At the end of each drone arm a mount holds the motor and houses its speed controller, 55 x 24 x 12 mm, which needs moving air. From the motor's axis, the arm's 25 mm tube ends 43.5 mm inboard and has an upright 2.2 mm cross hole 68.5 mm inboard; the motor has M3 holes on a circle of 25 to 35 mm and pulls up with 47 N, and a push of 100 N down must do no harm. A flat cover closes the underside with M2.5 screws at (-33, ±21.3) and (25.2, ±23.1) mm, x pointing outward; leads come through the tube, every gram at this radius counts, and 1,200 are made a year.

I make the mount a hollow box, milled from 6061 bar and open below, so the controller goes in from underneath and the walls carry its heat away. The cavity is 22 mm deep. Its flanks are about 1.6 mm thick, and four long slots in each break through for air.

The deck is 2.5 mm thick. Four diagonal slots take M3 on circles from 23 to 39 mm, round a 16 mm centre hole. Two windows save weight and let the leads up to the motor.

The tube slides into a 25.1 mm collar and stops 0.5 mm short of its shoulder, with a 20 mm hole beyond for the leads. The collar is slit on both sides and drawn shut by four M2.5 screws, so it grips evenly. Its wall is only 1.45 mm, too thin for a thread, so small pads above and below give the two M2 key screws about 2 mm. Three chevron slots cross the collar.

CAD program (build123d, mm):

```python
"""Motor mount."""

from build123d import *

CORE = {2: 1.6, 2.5: 2.05, 3: 2.5, 6: 5}
CLEAR = {2: 2.2, 2.5: 2.7, 3: 3.2}
KEY = 2  # the radial screws that key an arm tube against twisting
RUN_OUT = 1.5  # core hole beyond a blind thread
LEAD_IN = 0.4
SEAT_PLAY = 0.1  # bores over their stock tubes
SLIT = 1.2
ARM_D = 25
MOUNT_TOP = 13
MOUNT_UNDER = -11.5
DECK = 2.5
MOUNT_ROOT = -40
FLANK = ((-29, 22), (28.2, 26.4))
MOUNT_SHAPE = [(50.3, 0, 30), (29.2, 22.2, 3.3), (*FLANK[1], 1.2), (*FLANK[0], 3.3), (-31.5, 24.3, 2.5), (-35.3, 24.3, 2.5), (MOUNT_ROOT, 17.5, 0)]
CAVITY_SHAPE = [(48, 0, 19), (19.2, 24.1, 5), (-27.5, 20.5, 5), (-38, 13.5, 5)]  # room for a speed controller
COVER_SCREWS = [(x, s * y) for x, y in ((-33, 21.3), (25.2, 23.1)) for s in (1, -1)]
COVER_TAP = 5.5
MOTOR_RELIEF, MOTOR_SLOT, MOTOR_CIRCLES = 16, 3.2, (23, 39)  # M3 on bolt circles of 23 to 39 mm
WINDOW_SHAPE = [(16, 0, 6), (30.3, 14.2, 3.3), (36.5, 0, 17)]
VENT_LEVELS, VENT_W, VENT_CUTTER, VENT_DEPTH, VENT_SPAN = (-6, -1.7, 2.6, 6.9), 2, 16, 2.5, (-19.5, 16)
COLLAR_D, COLLAR_END, COLLAR_SEAT, FLARE, COLLAR_WAY = 28, -74, -43, 3.5, 20
EAR_X, EAR_Y, EAR_R, EAR_H = (-69.5, -55.5), 15.6, 2.6, 13
COLLAR_SCREW, COLLAR_SAW_D, COLLAR_SAW = -68.5, 20, (-51.5, 22)
PAD_D, PAD_TOP = 4.2, 14.5  # gives a key screw one diameter of thread; under its head
CHEVRONS, CHEVRON = (-61, -53.5, -46), (4.7, 5.5)
LOW, HIGH = (Align.CENTER, Align.CENTER, Align.MIN), (Align.CENTER, Align.CENTER, Align.MAX)


def rounded(corners):
    """A face through (x, y, corner radius)."""
    with BuildSketch() as sketch:
        Polygon(*[c[:2] for c in corners], align=None)
        for x, y, r in corners:
            if r:
                fillet(sketch.vertices().sort_by_distance((x, y, 0))[0], r)
    face = sketch.face()
    return face if face.normal_at().Z > 0 else -face


def about_x(half):
    return half + [(x, -y, r) for x, y, r in reversed(half) if y]


def blind_thread(size, depth):
    """A tapped hole down from each current location, with its core hole."""
    Cylinder(size / 2, depth, align=HIGH, mode=Mode.SUBTRACT)
    Cylinder(CORE[size] / 2, depth + RUN_OUT, align=HIGH, mode=Mode.SUBTRACT)


def bore(d, depth):
    """A tube's seat down from each current location, with its lead-in."""
    Cylinder(d / 2, depth, align=HIGH, mode=Mode.SUBTRACT)
    Cone(d / 2, d / 2 + LEAD_IN, LEAD_IN, align=HIGH, mode=Mode.SUBTRACT)


def vent_path(side):
    """Ends of the vent cutter's path along one flank."""
    (x0, y0), (x1, y1) = FLANK
    return [(x, side * (y0 + (x - x0) * (y1 - y0) / (x1 - x0) + VENT_CUTTER / 2 - VENT_DEPTH)) for x in VENT_SPAN]


def chevron_paths():
    return [[(x - CHEVRON[0], CHEVRON[1]), (x, 0), (x - CHEVRON[0], -CHEVRON[1])] for x in CHEVRONS]


def slot_between(a, b, width):
    """A round-ended slot in the current sketch."""
    SlotCenterPoint(((a[0] + b[0]) / 2, (a[1] + b[1]) / 2), b, width)


r = COLLAR_D / 2
with BuildPart() as part:
    with BuildSketch():  # the collar flares into the body
        add(rounded([(MOUNT_ROOT - 2 * FLARE, 0, 0), (MOUNT_ROOT - 2 * FLARE, r, 0), (MOUNT_ROOT, r, FLARE), (MOUNT_ROOT, r + FLARE + 0.1, 0), (MOUNT_ROOT + 1, r + FLARE + 0.1, 0), (MOUNT_ROOT + 1, 0, 0)]))
    revolve(axis=Axis.X)
    split(bisect_by=Plane.XY.offset(MOUNT_TOP), keep=Keep.BOTTOM)
    split(bisect_by=Plane.XY.offset(MOUNT_UNDER), keep=Keep.TOP)
    extrude(Pos(0, 0, MOUNT_UNDER) * rounded(about_x(MOUNT_SHAPE)), MOUNT_TOP - MOUNT_UNDER)
    with BuildSketch(Plane.YZ.offset(COLLAR_END)):
        Circle(r)
    extrude(amount=MOUNT_ROOT - COLLAR_END)
    with Locations((COLLAR_SCREW, 0, 0)):
        Cylinder(PAD_D / 2, 2 * PAD_TOP)
    for x in EAR_X:
        extrude(rounded(about_x([(x + EAR_R + 1.3, 0, 0), (x + EAR_R + 1.3, r - 2, 0), (x + EAR_R - 0.5, EAR_Y + EAR_R, EAR_R),
                                 (x - EAR_R + 0.5, EAR_Y + EAR_R, EAR_R), (x - EAR_R - 1.3, r - 2, 0), (x - EAR_R - 1.3, 0, 0)])), EAR_H / 2, both=True)
    extrude(Pos(0, 0, MOUNT_UNDER) * rounded(about_x(CAVITY_SHAPE)), MOUNT_TOP - DECK - MOUNT_UNDER, mode=Mode.SUBTRACT)
    with Locations(Pos(COLLAR_END, 0, 0) * Rot(0, -90, 0)):
        bore(ARM_D + SEAT_PLAY, COLLAR_SEAT - COLLAR_END)
        Cylinder(COLLAR_WAY / 2, MOUNT_ROOT + 4 - COLLAR_END, align=HIGH, mode=Mode.SUBTRACT)
    with BuildSketch(Plane.XY.offset(MOUNT_TOP)):  # motor face
        Circle(MOTOR_RELIEF / 2)
        with PolarLocations(sum(MOTOR_CIRCLES) / 4, 4, 45):
            SlotCenterToCenter((MOTOR_CIRCLES[1] - MOTOR_CIRCLES[0]) / 2, MOTOR_SLOT)
        with PolarLocations(0, 2):
            add(rounded(about_x(WINDOW_SHAPE)))
    extrude(amount=-DECK, mode=Mode.SUBTRACT)
    with BuildSketch(*[Plane.XY.offset(z) for z in VENT_LEVELS]):
        for side in (1, -1):
            slot_between(*vent_path(side), VENT_CUTTER)
    extrude(amount=VENT_W / 2, both=True, mode=Mode.SUBTRACT)
    with BuildSketch():
        for a, tip, b in chevron_paths():
            slot_between(a, tip, SLIT)
            slot_between(b, tip, SLIT)
    extrude(amount=COLLAR_D, both=True, mode=Mode.SUBTRACT)
    with BuildSketch():
        for s in (1, -1):
            slot_between((COLLAR_END, s * COLLAR_SAW[1]), (COLLAR_SAW[0], s * COLLAR_SAW[1]), COLLAR_SAW_D)
    extrude(amount=SLIT / 2, both=True, mode=Mode.SUBTRACT)
    with Locations(*[(x, s * EAR_Y, 0) for x in EAR_X for s in (1, -1)]):
        Cylinder(CLEAR[2.5] / 2, EAR_H / 2, align=LOW, mode=Mode.SUBTRACT)
        Cylinder(2.5 / 2, EAR_H / 2, align=HIGH, mode=Mode.SUBTRACT)
    with Locations((COLLAR_SCREW, 0, 0)):
        Hole(KEY / 2)
    with Locations(*[Pos(x, y, MOUNT_UNDER) * Rot(180, 0, 0) for x, y in COVER_SCREWS]):
        blind_thread(2.5, COVER_TAP)

result = part.part
```
